Closing the back of a robot servo motor, this cover carries its rear bearing, brake and resolver housing. Stations run rearward from the joint: the motor housing has a 100 mm register 5.5 deep, M5 holes at x ±25.5, y ±52 and a 2.5 dowel at 19.5, -49.6, and a 1.5 mm O-ring seals it; the brake, 76 across, sits at 25 on a 42 mm pilot with three M4 on a 66 circle; a sliding 35 x 11 bearing starts at 25.1, with a wave spring 2.9 high behind it; the resolver housing sits at 41, centred by a pilot 2 mm long in the bearing's bore, with three M3 on 57 from 50° and a dowel at 28.5, 0. Wires leave by a 12 mm grommet for a 3 mm panel (radius 38, 150°), held by an M3 clip (36, 90°); earth is M4 (36, 208°, station 30). Loads are 370 N and 6 N m, dry; 2,000 a year.

So many seats at different depths suit a casting: A356 in a gravity die, with seats, joint faces and holes machined. The hub is 49 mm across round the 35 mm bearing bore, a 7 mm wall, and three webs join it to the brake's screw bosses.

The brake's pilot and the bearing's bore share this hub, so brake and shaft stay in line. A groove 97.6 mm across squeezes the 1.5 mm O-ring by 20% in the 100 mm register.

The four M5 screws pass through two lugs 12 mm thick, and scallops in the drum behind make room for their heads. The lugs are thick and far from the riser on the hub, so chills in the core freeze them early.

Two ribs inside form a channel that guides the stator's leads past the brake to the exit. The floor is 6 mm thick, cut down to 3 mm at the exit for the grommet.

CAD program (CadQuery, mm):

```python
"""Rear cover. z runs forward along the shaft and the joint lies at z = -85, so a station s behind the joint is at z = -85 - s."""

import math
import cadquery as cq

DRAFT = 1.5
JOINT_Z = -85
RIB_X = 25.5
RIB_Y = 52
EDGE_R = 1.5
REGISTER_D = 100
DOWEL_D, DOWEL_L, DOWEL_SUNK, DOWEL_PLAY = 2.5, 10, 6, 0.1  # ISO 2338: one clocks the cover, one the resolver housing
COVER_DOWEL = (19.5, -49.6)
COVER_SCREW_D = 5
LEAD_IN = 0.5
COVER_BAND_D, COVER_BAND_Z = 110.6, -92
COVER_D, COVER_Z, COVER_EDGE = 104, -126, 0.8
LUG_W, LUG_Y, LUG_Z, LUG_R = 62, 58.5, -97, 4
SCALLOP_R, SCALLOP_WALL = 9.6, 5
COVER_SPIGOT_L, COVER_ROOM_D, COVER_WALL_Z = 5, 93.4, -120
ORING_GROOVE_D = 97.6
ORING_GROOVE_W = 2
COVER_HUB_D, BRAKE_Z, BRAKE_PILOT_D, BRAKE_PILOT_L = 49, -110, 42, 1.5
BOSS_D, COVER_WEB_T, CORE_DRAFT = 11, 4.5, 2
REAR_D = 35
EXIT_R, EXIT_ANGLE, EXIT_D, EXIT_WALL, EXIT_POCKET_D = 38, 150, 12, 3, 15
CHANNEL_W = 16
CHANNEL_RIB_T = 3.5
CHANNEL_RIB_R = 40.5
CHANNEL_Z = -88
CLIP_ANGLE = 90
CLIP_SCREW_R = 36
EARTH_R, EARTH_ANGLE, EARTH_Z, EARTH_THREAD_L = 36, 208, -115, 6.5
TURRET_PCD = 57
TURRET_ANGLE = 50
SLIP = 0.04
REGISTER_PLAY = 0.06
REAR_PLAY = 0.01
BRAKE_PCD = 66
BRAKE_THREAD_L = 8.5
REAR_SEAT_D = REAR_D + REAR_PLAY
ORING_Z = JOINT_Z + COVER_SPIGOT_L / 2 - 0.3
LEAN = math.tan(math.radians(DRAFT))
COVER_END_D = COVER_D - 2 * (LUG_Z - COVER_Z) * LEAN
COVER_SCREWS = [(x, y) for x in (-RIB_X, RIB_X) for y in (-RIB_Y, RIB_Y)]


def polar(r, angle):
    return r * math.cos(math.radians(angle)), r * math.sin(math.radians(angle))


def circle_of(d, count, first=0):
    """Evenly spaced (x, y) on a circle."""
    return [polar(d / 2, first + 360 * k / count) for k in range(count)]


BRAKE_SCREWS = circle_of(BRAKE_PCD, 3)
TURRET_SCREWS = circle_of(TURRET_PCD, 3, TURRET_ANGLE)
EXIT_AT = polar(EXIT_R, EXIT_ANGLE)
EARTH_AT = polar(EARTH_R, EARTH_ANGLE)
CLIP_SCREW_AT = polar(CLIP_SCREW_R, CLIP_ANGLE)
TURRET_DOWEL = (TURRET_PCD / 2, 0)


def plane_at(z):
    return cq.Workplane("XY", origin=(0, 0, z))


def round_piece(corners):
    """A round piece, from the corners (diameter, z) or (diameter, z, radius) of half its section."""
    points = [(c[0] / 2, c[1]) for c in corners]
    section = cq.Sketch().polygon([*points, points[0]])
    for d, z, radius in (c for c in corners if len(c) == 3):
        section = section.vertices(cq.selectors.NearestToPointSelector((d / 2, z, 0))).fillet(radius).reset()
    return cq.Workplane("XZ").placeSketch(section).revolve(360, (0, 0, 0), (0, 1, 0))


def rounded_rectangle(width, height, radius):
    return cq.Sketch().rect(width, height).vertices().fillet(radius).reset()


def tapped_hole(d, pitch, length):
    """A blind tapped hole below z = 0: countersink, thread, tap drill and its point."""
    core, depth = d - pitch, length + 2 * pitch
    return round_piece([(0, 0), (d + 0.6, 0), (d, -0.3), (d, -length), (core, -length), (core, -depth), (0, -depth - 0.18 * core)])


def dowel_hole(tight):
    """A blind hole below z = 0: reamed for the dowel's tight end, or drilled for its free end."""
    d, depth = (DOWEL_D - 0.1, DOWEL_SUNK + 1.2) if tight else (DOWEL_D + DOWEL_PLAY, DOWEL_L - DOWEL_SUNK + 1)
    seat = [(DOWEL_D, -0.3), (DOWEL_D, -DOWEL_SUNK - 0.5), (d, -DOWEL_SUNK - 0.5)] if tight else [(d, DOWEL_PLAY / 2 - 0.3)]
    return round_piece([(0, 0), (DOWEL_D + 0.6, 0), *seat, (d, -depth), (0, -depth - 0.18 * d)])


def drum_section(inset):
    """The drum's outline with its four scallops, drawn in by the draft."""
    corners = (cq.selectors.BoxSelector((-COVER_D, 1, -1), (COVER_D, COVER_D, 1))
               + cq.selectors.BoxSelector((-COVER_D, -COVER_D, -1), (COVER_D, -1, 1)))
    return (
        cq.Sketch()
        .circle(COVER_D / 2 - inset)
        .push(COVER_SCREWS)
        .circle(SCALLOP_R + inset, mode="s")
        .reset()
        .vertices(corners)
        .fillet(EDGE_R - inset)
        .reset()
    )


def cover_body():
    """The cover's outside behind the joint, solid: band, two lugs, and the drum with four scallops for the screws."""
    band = round_piece([(0, JOINT_Z), (COVER_BAND_D + 0.4, JOINT_Z), (COVER_BAND_D, COVER_BAND_Z, 3), (COVER_D + 0.6, LUG_Z), (0, LUG_Z)])
    lugs = (
        plane_at(JOINT_Z)
        .placeSketch(rounded_rectangle(LUG_W + 0.6, 2 * LUG_Y + 0.6, LUG_R))
        .extrude(LUG_Z - JOINT_Z, taper=DRAFT)
    )
    body = (
        band.union(lugs)
        .edges()
        .filter(lambda e: abs(abs(e.Center().x) - LUG_W / 2) < 1 and abs(e.Center().y) < COVER_D / 2 - 2 and e.BoundingBox().zlen > 0.1)
        .fillet(EDGE_R)
    )
    drum = (
        plane_at(LUG_Z)
        .placeSketch(drum_section(0), drum_section((LUG_Z - COVER_Z) * LEAN).moved(cq.Location((0, 0, COVER_Z - LUG_Z))))
        .loft(ruled=True)
    )
    return body.union(drum)


def cover_room():
    """The room for the brake, less the hub, bosses and webs that stand on its floor."""
    top, lean = JOINT_Z + COVER_SPIGOT_L, math.tan(math.radians(CORE_DRAFT))
    deep, seat = top - COVER_WALL_Z, BRAKE_Z - COVER_WALL_Z
    room = round_piece([(0, top), (COVER_ROOM_D, top), (COVER_ROOM_D - 2 * deep * LEAN, COVER_WALL_Z, 2),
                        (COVER_HUB_D + 2 * seat * lean, COVER_WALL_Z, 2), (COVER_HUB_D, BRAKE_Z), (0, BRAKE_Z)])
    floor = plane_at(COVER_WALL_Z)
    screw_walls = floor.pushPoints(COVER_SCREWS).circle(SCALLOP_R + SCALLOP_WALL + 0.5).extrude(deep, taper=DRAFT)
    bosses = plane_at(COVER_WALL_Z).pushPoints(BRAKE_SCREWS).circle(BOSS_D / 2 + seat * lean).extrude(seat, taper=CORE_DRAFT)
    webs = (
        plane_at(COVER_WALL_Z)
        .polarArray((COVER_HUB_D + BRAKE_PCD) / 4 - 1, 0, 360, 3)
        .rect((BRAKE_PCD - COVER_HUB_D) / 2 + 2, COVER_WEB_T)
        .extrude(BRAKE_Z - COVER_WALL_Z - 2, taper=CORE_DRAFT)
    )
    earth_boss = cq.Solid.makeCone(BOSS_D / 2 - 0.5, BOSS_D / 2 - 1, EARTH_Z - COVER_WALL_Z, cq.Vector(*EARTH_AT, COVER_WALL_Z))
    channel_ribs = (
        cq.Workplane(cq.Plane((0, 0, COVER_WALL_Z), (*polar(1, EXIT_ANGLE), 0), (0, 0, 1)))
        .center(COVER_ROOM_D / 2, 0)
        .rarray(1, CHANNEL_W + CHANNEL_RIB_T + 2, 1, 2)
        .placeSketch(rounded_rectangle(COVER_ROOM_D - 2 * CHANNEL_RIB_R + 3, CHANNEL_RIB_T + 1.6, 2))
        .extrude(CHANNEL_Z - COVER_WALL_Z, taper=DRAFT)
    )
    exit_pocket = cq.Solid.makeCone(EXIT_POCKET_D / 2 - 0.3, EXIT_POCKET_D / 2, COVER_WALL_Z - COVER_Z, cq.Vector(*EXIT_AT, COVER_Z + EXIT_WALL))
    return room.cut(screw_walls).cut(bosses).cut(webs).cut(earth_boss).cut(channel_ribs).union(exit_pocket)


top, d = JOINT_Z + COVER_SPIGOT_L, REGISTER_D - REGISTER_PLAY
groove_low, groove_high = ORING_Z - ORING_GROOVE_W / 2, ORING_Z + ORING_GROOVE_W / 2
cover = (
    cover_body()
    .union(round_piece([(0, JOINT_Z), (d, JOINT_Z), (d, top - LEAD_IN), (d - 1, top), (0, top)]))
    .cut(round_piece([(ORING_GROOVE_D, groove_low), (d + 1, groove_low), (d + 1, groove_high), (ORING_GROOVE_D, groove_high)]))
    .cut(cover_room())
)

pilot, d = BRAKE_Z + BRAKE_PILOT_L, BRAKE_PILOT_D - SLIP
cover = (
    cover
    .union(round_piece([(0, BRAKE_Z), (d, BRAKE_Z), (d, pilot - 0.3), (d - 0.6, pilot), (0, pilot)]))
    .cut(round_piece([(0, pilot), (REAR_D + 1, pilot), (REAR_SEAT_D, pilot - LEAD_IN), (REAR_SEAT_D, COVER_Z + LEAD_IN), (REAR_D + 1, COVER_Z), (0, COVER_Z)]))
    .cut(round_piece([(COVER_END_D - 2 * COVER_EDGE, COVER_Z), (COVER_END_D + 2, COVER_Z), (COVER_END_D + 2, COVER_Z + COVER_EDGE + 1)]))
)

cover = cover.cut(plane_at(LUG_Z).pushPoints(COVER_SCREWS).circle((COVER_SCREW_D + 0.5) / 2).extrude(JOINT_Z - LUG_Z))
for x, y in BRAKE_SCREWS:
    cover = cover.cut(tapped_hole(4, 0.7, BRAKE_THREAD_L).translate((x, y, BRAKE_Z)))
cover = (
    cover
    .cut(tapped_hole(4, 0.7, EARTH_THREAD_L).translate((*EARTH_AT, EARTH_Z)))
    .cut(dowel_hole(tight=False).translate((*COVER_DOWEL, JOINT_Z)))
    .cut(dowel_hole(tight=True).rotate((0, 0, 0), (1, 0, 0), 180).translate((*TURRET_DOWEL, COVER_Z)))
    .cut(plane_at(COVER_Z).pushPoints([*TURRET_SCREWS, CLIP_SCREW_AT]).circle(1.5).extrude(COVER_WALL_Z - COVER_Z + 1))
    .cut(plane_at(COVER_Z).pushPoints([EXIT_AT]).circle(EXIT_D / 2).extrude(EXIT_WALL))
)

result = cover
```
